Inside a 12 kV cabinet, a cross rail carries the contacts on which the opened switch blades are earthed. An upright at each side wall holds one end of that rail.

- It stands on a level frame rail, 50 mm wide. Heights are from there.
- The cross rail's end meets its inner face, 20 mm in from the wall's inside. The rail's top is at 548 mm. It is a 50 x 50 x 4 mm angle: one leg hangs down in line with the upright's front, the other lies level toward the rear.
- A 40 mm high stay from the front meets it at 636 to 676 mm. On the right side a wiring channel meets its rear at the same height.
- A sheet floor at 432 mm passes round it with a notch 45 mm long from front to rear.
- Live busbars cross above it at 904 mm, and need 125 mm of air.
- As the blades land, the cross rail twists its end with up to 13 N m.
- 800 a year, for left and right together.

I make the upright from steel channel, 40 x 20 x 3 mm, sawn to 676 mm and powder coated with the welded frame. It has no holes, because all its neighbours are welded on.

The channel's 20 mm depth is the distance from the wall's inside to the cross rail's end. Its web faces inward and gives that end a flat seat, while the flanges' edges end in line with the wall. The width of 40 mm passes the floor's notch. It is 10 mm less than the cross rail's level leg, whose rear edge therefore stands out behind the web; the other 40 mm and the whole hanging leg are welded to it.

Its length ends level with the stay's upper edge. That leaves 904 - 676 = 228 mm of air under the busbars, where 125 is asked.

The rail's twist bends the channel across its 40 mm width, its stiff way: 13,000/2,550 = 5 MPa. The section is therefore set by the faces it has to offer, not by strength. Since it is symmetrical and undrilled, one part serves both sides.

The part in OpenSCAD (millimetres):

```openscad
// Side upright. Carries the earthing rail, and ends well under the busbars' way to the next cabinet.

$fn = 96;

ANGLE = 50;
ANGLE_T = 4;
MULLION_W = 40;
MULLION_D = 20;
WAIST_Z = 1335;
RAIL_T = 3;
HINGE_Z = 1670;
BLADE_SPAN = 300;
JAW_Z = HINGE_Z + BLADE_SPAN;
UPRIGHT_Z = [WAIST_Z - ANGLE / 2 + ANGLE_T, JAW_Z + MULLION_W / 2];

function extent(span) = span[1] - span[0];

module channel_section(width, deep, t = RAIL_T) {
    w = width / 2;
    polygon([
        [-w, 0], [w, 0], [w, deep], [w - t, deep],
        [w - t, t], [t - w, t], [t - w, deep], [-w, deep]
    ]);
}

length = extent(UPRIGHT_Z);

linear_extrude(height = length)
    channel_section(MULLION_W, MULLION_D);
```
